- Joins a probe tube to a cast connection housing and brings ten thin wires through.
- Datum: the housing's underside on the tube's axis, z upward.
- Tube: 19.05 mm outside, 15.05 mm inside, ending at z = -12 mm; the joint must be gas-tight.
- Housing: rests on this part at z = 0. Bore 32 mm up to z = 12 mm, then tapering to 30 mm; inner floor at z = 22 mm. It must come off for service.
- Two M6 set screws in the housing point at the axis at z = 7 mm, 80° apart, and end 13.5 mm from it. They must stop the housing from turning when its cover is unscrewed.
- Below, a 33 mm nut face must find a stop.
- Water must stay out (IP67), also past the screw holes.
- Gas at 20 bar from a failed sensor must not follow the wires.
- Room in the housing: to z = 35 mm.
- 1,500 a year.

Turned 316L welds to the tube and holds the close diameters. A 14.8 mm spigot, 4 mm long, locates and backs the weld. A 36 x 2 mm collar carries the housing above and stops the nut below.

The body steps from 31.94 to 29.94 mm. An O-ring at z = 17.5 mm therefore slides past the screw holes in the wider bore without touching them, and seals above them. Its groove is 26.9 mm across, which squeezes a 2 mm cord by about 22%. A groove just above the housing's floor takes a standard 30 mm circlip, so the housing can be removed. Two milled flats, 13.5 mm from the axis, meet the set screws.

The wires rise through a 5 mm bore into a 14 mm cup, 16 mm deep, to be filled with resin. Gas at 20 bar pushes on this with 308 N. Two grooves of 17 mm diameter, 3 mm wide, key it at 1.2 MPa in shear.

CAD program (CadQuery, mm):

```python
"""Neck."""

import cadquery as cq

EDGE = 0.5  # chamfer of turned edges
TUBE_D = 19.05
SPIGOT_D = 14.8
SPIGOT_L = 4
FLOOR_Z = 22
PAD_ANGLE = 40
LOCK_Z = 7
NECK_BORE, NECK_PLAY, NECK_TOP, NECK_STUB, COLLAR_D, COLLAR_T = 30, 0.06, 27, 12, 36, 2
LOCK_BORE, LOCK_BORE_L, FLAT_R, FLAT_W = 32, 12, 13.5, 7
NECK_SEAL_D, NECK_SEAL_W, NECK_SEAL_Z = 26.9, 2.8, 17.5
CLIP_Z = FLOOR_Z + 0.1
CLIP_D = 28.6
CLIP_GROOVE_W = 1.6
WIRE_BORE = 5
CUP_D = 14
CUP_DEPTH = 16
KEY_D, KEY_W, KEYS = 17, 3, (3, 9)  # grooves that key the resin, from the floor of its cup
NECK_D = NECK_BORE - NECK_PLAY
LOCK_D = LOCK_BORE - NECK_PLAY
PADS = [180 + a for a in (PAD_ANGLE, -PAD_ANGLE)]


def rod(d, start, end):
    """A cylinder between two heights."""
    return cq.Workplane("XY", origin=(0, 0, start)).circle(d / 2).extrude(end - start)


def groove(d, z, width):
    return cq.Workplane("XY", origin=(0, 0, z)).circle(d).circle(d / 2).extrude(width)


def weld_end(z, way):
    """From the tip of a spigot that enters the tube, to the seam at z."""
    tip = z + way * SPIGOT_L
    return [((SPIGOT_D - EDGE) / 2, tip), (SPIGOT_D / 2, tip - way * EDGE), (SPIGOT_D / 2, z), (TUBE_D / 2, z)]


def keyed_cup(floor, height):
    cup = rod(CUP_D, floor, floor + height)
    for z in KEYS:
        cup = cup.union(rod(KEY_D, floor + z, floor + z + KEY_W))
    return cup


NECK_SPIGOT = [(NECK_D / 2 - EDGE, NECK_TOP), (NECK_D / 2, NECK_TOP - 2 * EDGE), (NECK_D / 2, LOCK_BORE_L), (LOCK_D / 2, LOCK_BORE_L - 2 * EDGE),
               (LOCK_D / 2, 0), (COLLAR_D / 2, 0)]
NECK_WELD_END = [*weld_end(-NECK_STUB, -1), (TUBE_D / 2, -COLLAR_T)]
NECK_GROOVES = [(NECK_SEAL_D, NECK_SEAL_Z - NECK_SEAL_W / 2, NECK_SEAL_W), (CLIP_D, CLIP_Z, CLIP_GROOVE_W)]

neck = (
    cq.Workplane("XZ")
    .polyline([(0, -NECK_STUB - SPIGOT_L), *NECK_WELD_END, (COLLAR_D / 2, -COLLAR_T), *reversed(NECK_SPIGOT), (0, NECK_TOP)])
    .close()
    .revolve(360, (0, 0), (0, 1))
)
for d, z, width in NECK_GROOVES:
    neck = neck.cut(groove(d, z, width))

# Flats for the lock screws, which key the housing against the cover's torque
flat = cq.Workplane("XY").box(FLAT_W, LOCK_D, FLAT_W, centered=(False, True, True)).translate((FLAT_R, 0, LOCK_Z))
for pad in PADS:
    neck = neck.cut(flat.rotate((0, 0, 0), (0, 0, 1), pad))

neck = neck.cut(keyed_cup(NECK_TOP - CUP_DEPTH, CUP_DEPTH))
neck = neck.faces("<Z").workplane(origin=(0, 0, 0)).hole(WIRE_BORE)

result = neck
```
